Close the rear of a field robot below its cabinet. Heights are from the ground, x from the centre line, to the right as seen from behind; the panel's inner face lies on the frame's rear plane.

- Frame: M8 threads at x = ±260 and ±780, height 1,365.
- Two posts, 40 mm square, at x = ±520 from 740 to 1,305, with pilots for 4.8 mm screws at 780 and 1,060.
- The cabinet wall begins at 1,426 in the panel's own plane and is 2,129 wide there.
- A 0.3 kg radar needs 4.8 mm screws at x = ±52.5, height 770, and a 20 mm cable hole at x = -150, height 748.
- Two lidar brackets need 4.8 mm screws at x = ±1,022 and ±1,052, height 1,368, and 20 mm cable holes at x = ±930, height 1,348.
- Steering axes stand at x = ±965, 215 ahead of the plane. Forks sweep a radius of 154 below height 703, and stop posts 108 above it.

Mud and jolts of 5 g. Twenty a year.

A flat sheet more than 2 m wide would flap and shake the radar. This one is 2 mm DC01, laser cut, with both slanting side edges folded forward by 100 mm as stiffeners. The folds end 117 mm behind the steering axes, outside the stop posts' 108 mm sweep. The forks' corners do pass beneath them, so the lower edge is at 720, 17 mm above the forks.

These folds stiffen only the sides. The radar hangs at the middle of the lower edge, 1,040 mm from post to post, which as a flat 2 mm strip would swing at 4 Hz with pinned ends and 10 Hz with fixed ones. So this edge has a lip folded 30 mm forward from x = -600 to 600, with a 10 mm drain hole every 200 mm. That brings the edge to about 30 Hz. The lip's underside is at 716: it passes 22 mm under the posts, and ends 211 mm short of the forks' sweep on either side.

The panel reaches up to 1,425 and leaves 1 mm to the cabinet wall. Four 9 mm holes take the frame's bolts. Four of 5.5 mm fix the lower part to the posts.

Radar and lidar brackets screw straight into 3.8 mm pilots in the sheet. They are light, so no nuts are needed behind it. Three 20 mm holes take cable grommets.

CAD program (build123d, mm):

```python
"""Tail panel. x runs to the right as seen from behind, y is the height above the ground, and z points backward.

z = 0 is the outer face, 2 mm behind the frame's rear plane.
"""

from functools import cache
from math import radians, tan
from build123d import *

BELT_X = 1070
BELT_Z = 1275
LEAN = 2
SKIN_T = 2
WALL_GROMMET_AT = (930, 1348)
DECK_Z = 1425
RAIL = (80, 120, 5)
RAIL_Z = DECK_Z - RAIL[1] / 2
TAIL_BOLT_XS = (-780, -260, 260, 780)
TAIL_Z, TAIL_FOOT_X, TAIL_FLANGE = 720, 1010, 100
TAIL_LIP, TAIL_LIP_X = 30, 600  # stiffens the lower edge, where the radar hangs
LIP_DRAIN_D, LIP_DRAIN_XS = 10, range(-500, 501, 200)
TAIL_POST_X = 520
TAIL_SCREW_ZS = (780, 1060)
LIDAR_TAB_XS = (1022, 1052)
LIDAR_TAB_Z = 1368
RADAR_SCREW = (52.5, 10)
RADAR_PORT = (-12, 14)
TAIL_RADAR_Z = 760
TAIL_RADAR_CABLE_X = 150
CLEAR = {3: 3.4, 4: 4.5, 4.8: 5.5, 5: 5.5, 6: 6.6, 8: 9, 10: 11, 12: 13.5}
PILOT = 3.8  # for 4.8 tapping screws
GROMMET_D = 20


def spot(axis, point, along):
    """A point that is given across an axis: (y, z) for x, (x, z) for y, (x, y) for z."""
    u, v = point
    return {"x": (along, u, v), "y": (u, along, v), "z": (u, v, along)}[axis]


def boss(d, span, at=((0, 0),), axis="z", mode=Mode.ADD):
    turn = {"x": (0, 90, 0), "y": (90, 0, 0), "z": (0, 0, 0)}[axis]
    with Locations(*[spot(axis, point, sum(span) / 2) for point in at]):
        Cylinder(d / 2, abs(span[1] - span[0]), rotation=turn, mode=mode)


def holes(d, span, at=((0, 0),), axis="z"):
    boss(d, span, at, axis, Mode.SUBTRACT)


def outline(points, radius=0, plane=Plane.XY):
    """A sketch of straight lines, with all corners rounded to radius."""
    area = sum(a[0] * b[1] - b[0] * a[1] for a, b in zip(points, [*points[1:], points[0]]))
    with BuildSketch() as sketch:
        Polygon(*(points if area > 0 else points[::-1]), align=None)
        if radius:
            fillet(sketch.vertices(), radius)
    return plane * sketch.sketch


def bent(points, t, radii, plane=Plane.XY):
    """The section of a bent sheet whose thickness lies to the left of the points, with the inner radius of each bend."""
    line = [Vector(p) for p in points]
    lefts = [(b - a).normalized().rotate(Axis.Z, 90) for a, b in zip(line, line[1:])]
    pairs = zip([lefts[0], *lefts], [*lefts, lefts[-1]])
    other = [p + (a + b) * (t / (1 + a.dot(b))) for p, (a, b) in zip(line, pairs)]
    with BuildSketch() as sketch:
        add(outline([(p.X, p.Y) for p in line + other[::-1]]))
        for k, radius in enumerate(radii, 1):
            inner, outer = (other, line) if lefts[k - 1].cross(lefts[k]).Z > 0 else (line, other)
            for corner, r in ((outer[k], radius + t), (inner[k], radius)):
                fillet(sketch.vertices().sort_by_distance(corner)[0], r)
    return plane * sketch.sketch


def flange(a, b, deep, t):
    """Folds the edge from a to b of a sheet down by 90 degrees. The sheet's top is z = 0, and it lies left of the edge."""
    along = Vector(b) - Vector(a)
    plane = Plane(a, x_dir=along.rotate(Axis.Z, -90), z_dir=-along)
    extrude(bent([(2 * t, -deep), (2 * t, 0), (-t, 0)], t, [t], plane), along.length, dir=along)


def wall_x(z):
    """The cabinet's half width at height z."""
    return BELT_X - (z - BELT_Z) * tan(radians(LEAN))


def both(x, y):
    return [(x, y), (-x, y)]


LIDAR_TAB_HOLES = [p for x in LIDAR_TAB_XS for p in both(x, LIDAR_TAB_Z)]
RADAR_HOLES, TAIL_RADAR_CABLE = both(*RADAR_SCREW), (-TAIL_RADAR_CABLE_X, TAIL_RADAR_Z + RADAR_PORT[0])
TAIL_SCREWS = [p for z in TAIL_SCREW_ZS for p in both(TAIL_POST_X, z)]


@cache
def make_tail_panel():
    top, knee = BELT_X - 2 * SKIN_T - 2, BELT_Z - 3
    side = [(TAIL_FOOT_X, TAIL_Z), (top, knee), (top, BELT_Z + 10), (wall_x(DECK_Z), DECK_Z)]
    with BuildPart() as part:
        extrude(outline([*side, *[(-x, y) for x, y in side[::-1]]]), -SKIN_T)
        flange(side[0], side[1], TAIL_FLANGE, SKIN_T)
        flange((-top, knee), (-TAIL_FOOT_X, TAIL_Z), TAIL_FLANGE, SKIN_T)
        flange((-TAIL_LIP_X, TAIL_Z), (TAIL_LIP_X, TAIL_Z), TAIL_LIP, SKIN_T)
        holes(LIP_DRAIN_D, (TAIL_Z - 2 * SKIN_T, TAIL_Z - SKIN_T), [(x, -TAIL_LIP / 2) for x in LIP_DRAIN_XS], "y")
        holes(CLEAR[8], (-SKIN_T, 0), [(x, RAIL_Z) for x in TAIL_BOLT_XS])
        holes(GROMMET_D, (-SKIN_T, 0), [*both(*WALL_GROMMET_AT), TAIL_RADAR_CABLE])
        holes(PILOT, (-SKIN_T, 0), LIDAR_TAB_HOLES + [(x, TAIL_RADAR_Z + z) for x, z in RADAR_HOLES])
        holes(CLEAR[4.8], (-SKIN_T, 0), TAIL_SCREWS)
    return part.part


result = make_tail_panel()
```
